Two upright walls carry the roof of a toy car's cab, together with two more outside them. A hand may press on the roof with 20 N; let this pair be able to take all of it, 10 N each. x is measured from the car's middle toward the tail, z from the ground. The deck below is 2 mm thick, with its top at z 80.5 and slots for the wall at x -18 to -10 and 12 to 20. The roof is 2 mm thick, lies at z 94 to 96 and runs from x -15 to 32.5. Its slots for the wall are at x -15 to -7, 0.7 to 6.3, 13.1 to 18.7 and 26 to 32.5. The deck leaves room for a foot from x -56 to 57. Use is indoors, and the yearly need is 20,000.

The wall only has to stand, hold the roof's height and keep it from sliding. A flat piece of 2 mm plywood does that, laser-cut, with two tabs into the deck and four up through the roof.

Between its upper tabs the wall has three notches, 2 mm deep, and the roof rests on their floors. Together they are 21.8 mm long, so 10 N presses with 10 / (21.8 × 2) = 0.23 MPa. The tabs end flush with the roof's top.

The foot is 80.5 mm long against 47.5 mm at the roof. Both ends lean inward, which gives the wall a broad stand against a push from front or rear.

CAD program (build123d, mm):

```python
"""Cab wall, drawn flat: x is the car's x, y is the height above the ground (the car's z), and the middle of the sheet is at z = 0."""

from build123d import *

PLY = 2
HALF = PLY / 2
DECK_Z = 79.5
ROOF_Z = 95
CAB_FOOT, ROOF_SPAN, CAB_TABS = (-39.5, 41), (-15, 32.5), [(-18, -10), (12, 20)]
ROOF_PITCH = 12.4
ROOF_TABS = [(ROOF_SPAN[0], -7), *[(0.7 + k * ROOF_PITCH, 6.3 + k * ROOF_PITCH) for k in range(2)], (26, ROOF_SPAN[1])]


def sheet(middle):
    """The two faces of a sheet."""
    return middle - HALF, middle + HALF


def outline(*points, mode=Mode.ADD):
    Polygon(*points, align=None, mode=mode)


def tab(xs, ys, mode=Mode.ADD):
    outline((xs[0], ys[0]), (xs[1], ys[0]), (xs[1], ys[1]), (xs[0], ys[1]), mode=mode)


def notch(xs, ys):
    tab(xs, ys, Mode.SUBTRACT)


def cab_blank():
    outline((CAB_FOOT[0], DECK_Z + HALF), (CAB_FOOT[1], DECK_Z + HALF), (ROOF_SPAN[1], ROOF_Z + HALF), (ROOF_SPAN[0], ROOF_Z + HALF))
    for xs in CAB_TABS:
        tab(xs, sheet(DECK_Z))


with BuildPart() as wall:
    with BuildSketch():
        cab_blank()
        for before, after in zip(ROOF_TABS, ROOF_TABS[1:]):
            notch((before[1], after[0]), sheet(ROOF_Z))
    extrude(amount=HALF, both=True)

result = wall.part
```
